A vehicle's thin ABS hood has to be held on its left side to an upright 2 mm bulkhead, with no screw visible outside, and the lid behind it, which slides forward into place, must stay flush with it at their seam. Taking the bulkhead's front face, the vehicle's middle and the floor as datum, the bulkhead is solid from 131 to 158 mm to the side at heights of 350 to 450 mm and is reached from behind; the hood's inner face runs from about 178 mm out at a height of 350 mm to 173 mm at 455 mm and closes in by 1.5° toward the front; and the seam lies 44 mm behind, where the lid's inner face carries on in line with the hood's. A push of 100 N on the roof may land on this side alone; ten are needed a year.

Screws through the hood are ruled out, so the bracket is bonded in and screwed from behind the bulkhead.

Its main part is a plate 2.4 mm thick that follows the hood's inner face with 0.15 mm left for glue. It is 107 mm high, with about 58 mm of its length on the hood. The 100 N push then loads the bond with only 100 / 6200 = 0.016 MPa. The plate runs on 10 mm past the seam, and the lid slides over this lap and is held flush. The lid's front edge would catch on a square end: at 1.5° the lap's end stands 10 × tan 1.5° = 0.26 mm further out than the plate does at the seam, and the gap is only 0.15 mm. So the end's outer edge has a 1 mm chamfer, over which the lid's side springs the missing 0.1 mm.

A 4 mm web reaches inward, 14 mm ahead of the bulkhead. Two bosses stand back from it to the bulkhead's face and take M4 inserts at 148 mm from the middle, at heights of 358 and 445 mm.

I print it in ABS, the hood's own material, lying on its web. Plate and bosses then grow straight up without supports.

CAD program (build123d, mm):

```python
"""Hood bracket left. Bonded into the hood's side.

x runs to the left from the vehicle's middle, y to the rear and z up from the floor; the bulkhead's front face is at y = -148.
"""

import functools
import math
from build123d import *

WIDTH = 395
HEIGHT = 560
WALL = 3
INSERT_HOLE = 5
NECK_Y = -148
HOOD_CORNER = 30
HOOD_EDGE = 14
SEAM_Y = -104
HOOD_DRAFT = 1.5
HOOD_ROWS = [(255, 184, -206, -40, 14, 4), (340, 183, -216, -42, 18, 6), (430, 179, -217, -45, 20, 12), (515, 173, -211, -50, 20, 19), (HEIGHT, 168, -205, -55, 20, 22)]  # z, half width, front, back, and their bows
HOOD_SCREW_X, HOOD_SCREW_Z = 148, (358, 445)
FACE_T = 2.4
LAP = 10
BOND = 0.15
LAP_LEAD = 1  # chamfer that leads the lid over the lap's end
PX = (1, 0, 0)
PY = (0, 1, 0)
UP = (0, 0, 1)
BELOW = (Align.CENTER, Align.CENTER, Align.MAX)
CUT = Mode.SUBTRACT


def span(middle, size):
    return (middle - size / 2, middle + size / 2)


def seats(points, out):
    """Places whose z stands out of a face."""
    return [Plane(p, z_dir=out).location for p in points]


def block(x, y, z, mode=Mode.ADD):
    with Locations((sum(x) / 2, sum(y) / 2, sum(z) / 2)):
        Box(abs(x[1] - x[0]), abs(y[1] - y[0]), abs(z[1] - z[0]), mode=mode)


def holes(points, out, d, depth, lead=0):
    """Holes into a face, with a lead-in chamfer or countersink of that depth."""
    with Locations(*seats(points, out)):
        Cylinder(d / 2, depth, align=BELOW, mode=CUT)
        if lead:
            Cone(d / 2, d / 2 + lead, lead, align=BELOW, mode=CUT)


ROOF = Plane((0, HOOD_ROWS[-1][3], HEIGHT), x_dir=PX, z_dir=Vector(UP).rotate(Axis.X, HOOD_DRAFT))


def bowed_plan(z, half, front, back, bow, back_bow, inset=0, draft=0):
    front, back = front + inset, back - inset
    fore, aft = (half - inset + (y - SEAM_Y) * math.tan(math.radians(draft)) for y in (front + bow, back - back_bow))
    with BuildSketch(Plane.XY.offset(z)) as sketch:
        with BuildLine():
            ThreePointArc((-fore, front + bow), (0, front), (fore, front + bow))
            Line((fore, front + bow), (aft, back - back_bow))
            ThreePointArc((aft, back - back_bow), (0, back), (-aft, back - back_bow))
            Line((-aft, back - back_bow), (-fore, front + bow))
        make_face()
        fillet(sketch.vertices(), HOOD_CORNER - inset)
    return sketch.sketch


@functools.cache
def hood_body(inset=0):
    sections = [bowed_plan(z, *row, inset, HOOD_DRAFT) for z, *row in HOOD_ROWS]
    with BuildPart() as part:
        loft(sections)
        split(bisect_by=ROOF.offset(-inset), keep=Keep.BOTTOM)
        fillet(part.faces().sort_by(Axis.Z)[-1].edges(), HOOD_EDGE - inset)
    return part.part


wall, room = hood_body(WALL + BOND), hood_body(WALL + BOND + FACE_T)
heights = (HOOD_SCREW_Z[0] - 10, HOOD_SCREW_Z[1] + 10)
with BuildPart() as part:
    block((HOOD_SCREW_X, WIDTH), (NECK_Y - 14, SEAM_Y + LAP), heights)
    add(room, mode=CUT)
    block((HOOD_SCREW_X - 8, WIDTH), (NECK_Y - 14, NECK_Y - 10), heights)
    for z in HOOD_SCREW_Z:
        block((HOOD_SCREW_X - 8, WIDTH), (NECK_Y - 14, NECK_Y), span(z, 20))
    add(wall, mode=Mode.INTERSECT)
    holes([(HOOD_SCREW_X, NECK_Y, z) for z in HOOD_SCREW_Z], PY, INSERT_HOLE, 10)
    lap_end = part.faces().sort_by(Axis.Y)[-1]
    chamfer(lap_end.edges().sort_by(SortBy.LENGTH)[-2:].sort_by(Axis.X)[-1], LAP_LEAD)  # the outer of its two long edges

result = part.part
```
